- Middle gear in a toy's lifting drive; it slows the motion 3.2 times from the gear before it. 200,000 a year.
- Turns with a 2 mm steel pin, whose ends run in the gearbox. Datum: z = 0 is 0.2 mm in front of the gearbox's rear bearing face.
- Driver, 10.5 mm to one side: 10 teeth, module 0.5, shift +0.25, at z 2.0 to 4.8. On the same shaft a wheel of 8.4 mm radius fills z 0 to 2.0.
- Driven gear, 10.5 mm to the other side: 32 teeth, module 0.5, shift -0.25, at z 5.1 to 9.1. It moves 0.6 mm to higher z when its clutch slips.
- That clutch slips at 130 mN m. Speed about 20 rpm, greased.
- The gearbox's front bearing face is at z = 13.7.

The driven gear passes 130 mN m at 8 mm radius, so my small pinion must carry 16 N on its teeth. The large wheel sees only 130 / 3.2 / 8 = 5 N.

That sets the widths. The 32-tooth wheel is 2 mm wide and sits at z 2.4 to 4.4, inside the driver's face. The 10-tooth pinion is 4.8 mm wide and covers the whole driven gear. When the clutch slips, 3.5 mm stay in mesh. With a form factor near 0.25 the root stress is then 16 / (3.5 × 0.5 × 0.25) = 37 MPa, under two thirds of what acetal bears. A shift of +0.25 thickens those few teeth, and -0.25 on the wheel keeps the 10.5 mm centres.

Behind the wheel is a plain stub of 1.8 mm radius. The driver shaft's large wheel comes within 2.1 mm of my axis there, so nothing thicker fits. The stub's end also runs on the gearbox.

It is one acetal moulding, gated on a face to keep the teeth clean. The 1.95 mm bore presses onto the pin.

The part in FreeCAD (millimetres):

```python
"""Lift idler. A stub on its back runs on the case."""

import math
import FreeCAD as App
import Part
from FreeCAD import Vector

LEAD_IN = 0.3
CURVE = 1
MODULE, SHIFT, BACKLASH = 0.5, 0.25, 0.1
PINION = 10
WHEEL = 32
PRESS_D = 1.95
GEAR_T = 2
STUB_R = 1.8
LIFT_IDLER_T = 6.8
SHUFFLE_GEAR_Y = 7.7
IDLER_GEAR_Y = 5.3


def outline(points):
    """The closed wire through points (x, y)."""
    edges, run = [], []
    for p in points + points[:1]:
        run.append(Vector(p[0], p[1], 0))
        if len(p) == 2 and len(run) > 1:
            curve = Part.LineSegment(*run) if len(run) == 2 else Part.Arc(*run)
            edges.append(curve.toShape())
            run = run[-1:]
    return Part.Wire(edges)


def polar(at, r, degrees):
    return at[0] + r * math.cos(math.radians(degrees)), at[1] + r * math.sin(math.radians(degrees))


def bore(length):
    """The cutter of a bore along z for a 2 mm shaft, with a lead-in at each open end."""
    r = PRESS_D / 2
    bottom = Part.makeCone(r + LEAD_IN, r, LEAD_IN)
    middle = Part.makeCylinder(r, length - 2 * LEAD_IN, Vector(0, 0, LEAD_IN))
    top = Part.makeCone(r, r + LEAD_IN, LEAD_IN, Vector(0, 0, length - LEAD_IN))
    return middle.multiFuse([bottom, top])


def teeth(count, shift):
    """The face of a 20 degree involute gear, with a tooth on +x."""
    pressure, pitch_r = math.radians(20), count * MODULE / 2
    base, root, tip = pitch_r * math.cos(pressure), pitch_r - MODULE * (1.25 - shift), pitch_r + MODULE * (1 + shift)
    low, thick = max(base, root), MODULE * (math.pi / 2 + 2 * shift * math.tan(pressure)) - BACKLASH / 2

    def half(r):
        roll = math.acos(base / max(r, base))
        return math.degrees(thick / 2 / pitch_r + math.tan(pressure) - pressure - math.tan(roll) + roll)

    flank = ([(root,)] if low > root + 0.03 else []) + [(low,), ((low + tip) / 2, CURVE), (tip,)]
    points = [(*polar((0, 0), r, 360 * k / count + way * half(r)), *mark) for k in range(count) for way in (-1, 1) for r, *mark in flank[::-way]]
    return Part.Face(outline(points))


def gear(*rings):
    """Rings (face, width) one on another, on a bore that is pressed on its shaft."""
    pieces = []
    z = 0
    for face, width in rings:
        pieces.append(face.translated(Vector(0, 0, z)).extrude(Vector(0, 0, width)))
        z += width
    piece = pieces[0].multiFuse(pieces[1:])
    return piece.cut(bore(z)).removeSplitter()


stub = SHUFFLE_GEAR_Y - IDLER_GEAR_Y

result = gear((Part.Face(Part.Wire(Part.makeCircle(STUB_R))), stub), (teeth(WHEEL, -SHIFT), GEAR_T), (teeth(PINION, SHIFT), LIFT_IDLER_T - GEAR_T))
Part.show(result)
```
